When a prosthetic finger bends at the knuckle, a pair of these makes its middle joint bend too. In the finger's side plane (y out of the back, z to the tip, mm), with the knuckle pivot at (0, 0) and the middle pivot at (0, 34):
- lower pin, 2 mm, on the fixed knuckle at (3.5, 5); upper pin, 2.5 mm, on the fingertip at (-5, 36.5); both are pressed into the links and turn in bushes elsewhere
- each link runs in a slot 1.5 wide
- a return spring 5.8 across sits on the middle pivot, partly in the links' plane; the knuckle opens 8° past straight and the middle joint 9°
- pull per link: 150 N in use, about 410 N in a rare overload that must not stretch it

800 are needed a year.

The slot of 1.5 mm leaves room for a flat link 1 mm thick, with 0.25 mm a side. Cut by laser from hard 301 strip it needs no forming, and only its two holes are reamed, to 1.98 and 2.48 mm, for the pressed pins.

A straight link would touch the spring. With the finger fully open, the line between the pins passes 3.7 mm from the middle pivot. A 2.6 mm wide bar reaches in to 2.4 mm, while the spring's radius is 2.9 mm. So the bar has a knee 4.5 mm from the upper pin, set 0.9 mm toward the palm.

That offset costs bending. At 150 N the bar carries 150/2.6 + 150 × 0.9/1.13 = about 180 MPa, and at 410 N about 480 MPa. Soft stainless would stretch; hard 301 yields at about 960 MPa. The eyes are 4.4 mm across, which leaves about 1 mm of metal round the larger pin.

The part in build123d (millimetres):

```python
"""Long coupling link."""

import math
from build123d import *

LONG = 34
LINK_FOOT, LINK_TOP = (3.5, 5), (-5, 2.5)
PIN = 2
TOP_PIN = 2.5
TIGHT = 0.02
LINK_T = 1
LINK_EYE = 2.2
LINK_W = 2.6
LINK_BOW = 0.9
CUT = Mode.SUBTRACT


def bore(at, along, d, depth, tip=False, sink=0):
    """Drills the part being built: flat or with the drill's point, plain or countersunk to a diameter."""
    plane = Plane(origin=at, z_dir=along)
    add(Solid.make_cylinder(d / 2, depth, plane), mode=CUT)
    if tip:
        add(Solid.make_cone(d / 2, 0, 0.3 * d, plane.offset(depth)), mode=CUT)
    if sink:
        add(Solid.make_cone(sink / 2, 0, sink / 2, plane), mode=CUT)


def bar(a, b, width):
    """A round-ended bar between two centres."""
    angle = math.degrees(math.atan2(b[1] - a[1], b[0] - a[0]))
    with BuildSketch() as sketch:
        with Locations(((a[0] + b[0]) / 2, (a[1] + b[1]) / 2)):
            SlotCenterToCenter(math.dist(a, b), width, rotation=angle)
    return sketch.face()


def flat_link(foot, knee, top, width, thickness, top_pin=PIN):
    with BuildPart() as link:
        with BuildSketch(Plane.YZ):
            add([bar(foot, knee, width), bar(knee, top, width)])
            with Locations(foot, top):
                Circle(LINK_EYE)
        extrude(amount=thickness)
        for eye, pin in ((foot, PIN), (top, top_pin)):
            bore((0, *eye), (1, 0, 0), pin - TIGHT, thickness)
    return link.part


length = LONG

top = Vector(LINK_TOP[0], length + LINK_TOP[1])
knee = top + (Vector(LINK_FOOT) - top).normalized() * 4.5 - Vector(LINK_BOW, 0)

result = flat_link(LINK_FOOT, (knee.X, knee.Y), (top.X, top.Y), LINK_W, LINK_T, TOP_PIN)
```
